- Bottom front member of a handlebar fatigue rig. It lies on the floor and closes the force loop between two posts.
- Datum: middle of its length. Its top is 80 mm above the floor.
- Posts stand at ±640 mm on plates 284 mm long and 80 wide. M8 screws hold these at ±80 and ±131 mm from each post's centre, in two rows 40 mm apart.
- Two side rails, 40 wide and 80 high, butt on its rear face at ±660 mm. Each has M8 end threads 20 and 60 mm above the floor, and their screws can be reached only from the front.
- A beam 80 mm wide lies across the top. It must clamp anywhere from -180 to +237 mm, with M8 on a 40 mm square.
- The beam brings 900 N, up and down, for 100,000 cycles, and a sideways rocking moment of 189 Nm for another 100,000.
- Indoor laboratory; people walk past the ends.
- Two a year.

The beam has to slide and clamp anywhere, so this is slotted 80 x 80 profile in 6063-T6, whose slots lie at the 40 mm pitch of all the screw rows. It is sawn to 1,580 mm: the post plates end at 640 + 142 = 782 mm, which leaves 8 mm at each end.

With the beam in the middle, 900 N over 1,280 mm gives 288 Nm. The slot lips are solid, 4.5 mm thick. Counted alone, as eight strips 5.9 mm wide, they would see 38 MPa.

Four 7 mm holes run from front to back at ±660 mm, 20 and 60 mm up. A hex key passes through them to the side rails' end screws. They lie on the slots' centre lines and are narrower than the 8.2 mm mouths, so the lips stay whole. Both ends lie open and get a 0.2 mm edge break.

CAD program (CadQuery, mm):

```python
"""Base rail, drawn on end: z runs along it from the end at -790 mm, so the middle of its length is at z = 790.
x points to the rear and y up, both from the middle of the section, 40 mm above the floor."""

import cadquery as cq

CELL, POST = 40, 80
SLOT_W, SLOT_LIP, SLOT_ROOM, SLOT_KNEE, SLOT_DEEP, WEB = 8.2, 4.5, 20, 8.5, 12.25, 2
CORE_D, CORE_W, PROFILE_R = 6.8, 13, 3
KEY_HOLE = 7  # lets a hex key through to a slot screw
EDGE_BREAK = 0.2  # cut edges that a hand meets are deburred by hand on pieces too large to tumble
FRAME_W, BASE_L = 1360, 1580
RAIL_X = (FRAME_W - CELL) / 2


def pm(size):
    return -size / 2, size / 2


PAIR = pm(CELL)

# Slotted section of 2 by 2 cells: slots, cores, corner chambers and the middle chamber
mouth, room, knee = SLOT_W / 2, SLOT_ROOM / 2, SLOT_KNEE
face = -POST / 2
flank = [
    (mouth + 0.6, 0), (mouth, 0.6), (mouth, SLOT_LIP), (room, SLOT_LIP),
    (room, knee), (room + knee - SLOT_DEEP, SLOT_DEEP),
]
slot = flank + [(-u, d) for u, d in reversed(flank)]
neck, belly, corner = CELL / 2 - room - WEB, (CELL - CORE_W) / 2, CELL / 2 - room - 2 * WEB

# one arm of the middle chamber, up to the start of the next
arm = [
    (-neck, face + WEB),
    (neck, face + WEB),
    (neck, face + knee + 0.9),
    (belly, face + knee + 0.9 + belly - neck),
    (belly, -belly),
    (-(face + knee + 0.9 + belly - neck), -belly),
    (-(face + knee + 0.9), -neck),
]
chamber = []
for _ in range(4):
    chamber += arm
    arm = [(-y, x) for x, y in arm]

part = cq.Workplane("XY").rect(POST, POST).extrude(BASE_L).edges("|Z").fillet(PROFILE_R)

slots = cq.Workplane("XY")
for u0 in PAIR:
    slots = slots.polyline([(u0 + u, face + d) for u, d in slot]).close()
slots = slots.extrude(BASE_L)
for turn in (0, 90, 180, 270):
    part = part.cut(slots.rotate((0, 0, 0), (0, 0, 1), turn))

part = part.cut(cq.Workplane("XY").polyline(chamber).close().extrude(BASE_L))
part = part.cut(cq.Workplane("XY").rarray(CELL, CELL, 2, 2).circle(CORE_D / 2).extrude(BASE_L))
pitch = POST - 2 * WEB - corner
part = part.cut(cq.Workplane("XY").rarray(pitch, pitch, 2, 2).rect(corner, corner).extrude(BASE_L))

# no cap or other profile covers the ends
part = part.faces("|Z").edges().chamfer(EDGE_BREAK)

key_holes = (
    cq.Workplane("YZ", origin=(0, 0, BASE_L / 2))
    .rarray(CELL, 2 * RAIL_X, 2, 2)
    .circle(KEY_HOLE / 2)
    .extrude(POST / 2, both=True)
)

result = part.cut(key_holes)
```
